In this pump for pesticide, magnets drive the impeller, so no shaft passes the wall. The part wanted is that wall. Datum: the housing's face, with heights toward the motor.

- Inside turns a magnet 20.5 mm across, from 3 to 19 mm.
- Outside turns a drive ring with a bore of 27.2 mm, from 3.5 to 34.5 mm, at 10,000 rpm.
- A fixed 4 mm steel pin carries the impeller. Its knurled end must be held firmly, reaching 30 mm.
- A ceramic ring, 9 mm across, bears on the inside at 22.7 mm.
- The housing has an O-ring, 44 x 2 mm, in a groove 1.6 mm deep that is open toward the bore (44.8 mm).
- Four M3 screws on a 31 mm radius, the first at 22.5 degrees, also hold the motor.
- 2 bar, farm chemicals.
- 60,000 a year, two per drone.

A metal wall between turning magnets would heat up with eddy currents, so the cup is moulded in glass-filled polypropylene, which also stands farm chemicals.

The magnets leave 3.35 mm between them. The wall takes 1.5, with about 0.7 to 1.1 mm of running gap on each side. At 2 bar its hoop stress is 0.2 × 11.25 / 1.5 = 1.5 MPa, so it needn't be thicker.

The closed end is 2 mm thick, with a 9 mm boss that grips the pin over 7.3 mm in a 3.96 mm hole. The hole is blind, so nothing can leak along the pin.

A 2.5 mm flange presses on the O-ring, and a 2 mm spigot, 43.8 mm across, keeps the ring in its open groove. Pressure on the seal's circle is about 360 N, or 90 N for each of the four screw ears.

CAD program (CadQuery, mm):

```python
"""Pump cup. The housing's face, the brief's datum, lies at z = 74 (PUMP_FACE); z rises toward the motor."""

import cadquery as cq

WALL = 2.5  # flange and screw ears
PUMP_FACE = 74
PUMP_SCREW_R = 31
PUMP_EAR_TURN = 22.5
IMPELLER_Z = (PUMP_FACE - 7, PUMP_FACE + 20.5)
SPINDLE_Z = (PUMP_FACE - 16, PUMP_FACE + 30)
THRUST_Z = (IMPELLER_Z[0] - 2.1, IMPELLER_Z[1] + 2.2)

z = PUMP_FACE
cup = (
    cq.Workplane("XZ")
    .polyline([
        (11.4, z - 2), (21.9, z - 2), (21.9, z), (26.4, z), (26.4, z + WALL), (12.9, z + WALL),
        (12.6, THRUST_Z[1] + 2), (4.5, THRUST_Z[1] + 2), (4.3, z + 32), (0, z + 32),
        (0, SPINDLE_Z[1]), (1.98, SPINDLE_Z[1]), (1.98, THRUST_Z[1]), (11.1, THRUST_Z[1]),
    ])
    .close()
    .revolve(360, (0, 0, 0), (0, 1, 0))
    .edges("%CIRCLE")
    .filter(lambda e: abs(e.radius() - 12.6) < 0.01)
    .fillet(1)
)

ear = (
    cq.Workplane("XY", origin=(0, 0, z))
    .moveTo((25 + PUMP_SCREW_R + 4) / 2, 0)
    .rect(PUMP_SCREW_R + 4 - 25, 8)
    .extrude(WALL)
    .edges("|Z and >X")
    .fillet(3.5)
)
for k in range(4):
    cup = cup.union(ear.rotate((0, 0, 0), (0, 0, 1), PUMP_EAR_TURN + 90 * k))

screw_holes = (
    cq.Workplane("XY", origin=(0, 0, z))
    .polarArray(PUMP_SCREW_R, PUMP_EAR_TURN, 360, 4)
    .circle(3.4 / 2)
    .extrude(WALL)
)
cup = cup.cut(screw_holes)

result = cup
```
